We need 600 hubs a year, two for each sachet machine. Each carries a silicone tyre that grips the folded film's edge and pulls it down, one bag length at a time.

The datum is the front end of the wheel's shaft, with which the hub's front face is flush. The shaft is 9.98 mm in diameter. It has a flat 0.5 mm deep and 8 mm long, centred 24 mm behind the datum, and a 13 mm collar that starts 32.2 mm behind it. The tyre is 37 mm outside, 22 mm inside and 15 mm wide, and its front is also at the datum. It is moulded onto the hub.

The tyre is pressed against its partner with 60 N. The drive can put at most 1.2 N m x 24/20 = 1.44 N m on the shaft. The wheels sit in front of the cabinet near open bags of paste, and are wiped down daily. A worn tyre is replaced with its hub, from the front. The former's tube, 30 mm wide and centred between the two wheels, hangs 3 mm in front of the datum and ends 14 mm below the shafts' axes. The fill pipe and its lance run down inside it.

Paste and wet cloths reach this hub, so it is 304, turned from bar. The 10 mm bore is reamed in the same chucking as the 22 mm tyre seat, so the tyre runs true and the grip stays even through a turn.

The tyre covers the first 15 mm. The set screw has to sit behind it, in a 19 mm neck that brings the hub to 32 mm long, 0.2 mm short of the shaft's collar. The M4 hole is 24 mm from the front, over the shaft's flat. At the shaft's surface the worst torque is 1.44 N m / 5 mm = 288 N, which the screw takes against the flat and not by friction alone.

The neck's wall is 4.5 mm. With the flat's 0.5 mm, a 5 mm screw ends flush and nothing sticks out to catch film. Small chamfers at both mouths of the bore lead it onto the shaft, and one screw holds the wheel. Loosening it isn't enough to change a wheel, though: the hub must slide 32 mm to leave the shaft, and the former's tube stops it after 3 mm. The fill pipe with its lance, and then the former, have to come off first.

The model, in OpenSCAD:

```openscad
// Wheel hub. Its front face is z = 0.

$fn = 96;

LEAD_IN = 0.5;  // chamfer on turned ends and at the mouths of bores
PULL_X = [27, 42];
TYRE_W = PULL_X[1] - PULL_X[0];
TYRE_SEAT = 22;
WHEEL_L = 32;
WHEEL_SCREW = [0, 9.5, -24];
PULL_SHAFT_D = 10;
eps = 0.01;

// A hole of diameter d, drilled from a point towards -y.
module drill(d, depth, point) {
    translate(point + [0, eps, 0])
        rotate([90, 0, 0])
            cylinder(d = d, h = depth + eps);
}

// A closed profile of [diameter, height], revolved.
module turned(profile) {
    rotate_extrude()
        polygon([for (p = profile) [p[0] / 2, p[1]]]);
}

module body() {
    seat_d = 2 * WHEEL_SCREW[1];
    turned([
        [0, -WHEEL_L],
        [seat_d - 2 * LEAD_IN, -WHEEL_L],
        [seat_d, -WHEEL_L + LEAD_IN],
        [seat_d, -TYRE_W],
        [TYRE_SEAT, -TYRE_W],
        [TYRE_SEAT, 0],
        [0, 0]
    ]);
}

module bore() {
    mouth_d = PULL_SHAFT_D + 2 * LEAD_IN;
    turned([
        [0, -WHEEL_L - eps],
        [mouth_d, -WHEEL_L - eps],
        [mouth_d, -WHEEL_L],
        [PULL_SHAFT_D, -WHEEL_L + LEAD_IN],
        [PULL_SHAFT_D, -LEAD_IN],
        [mouth_d, 0],
        [mouth_d, eps],
        [0, eps]
    ]);
}

module hub() {
    difference() {
        body();
        bore();
        drill(4, 9, WHEEL_SCREW);
    }
}

hub();
```
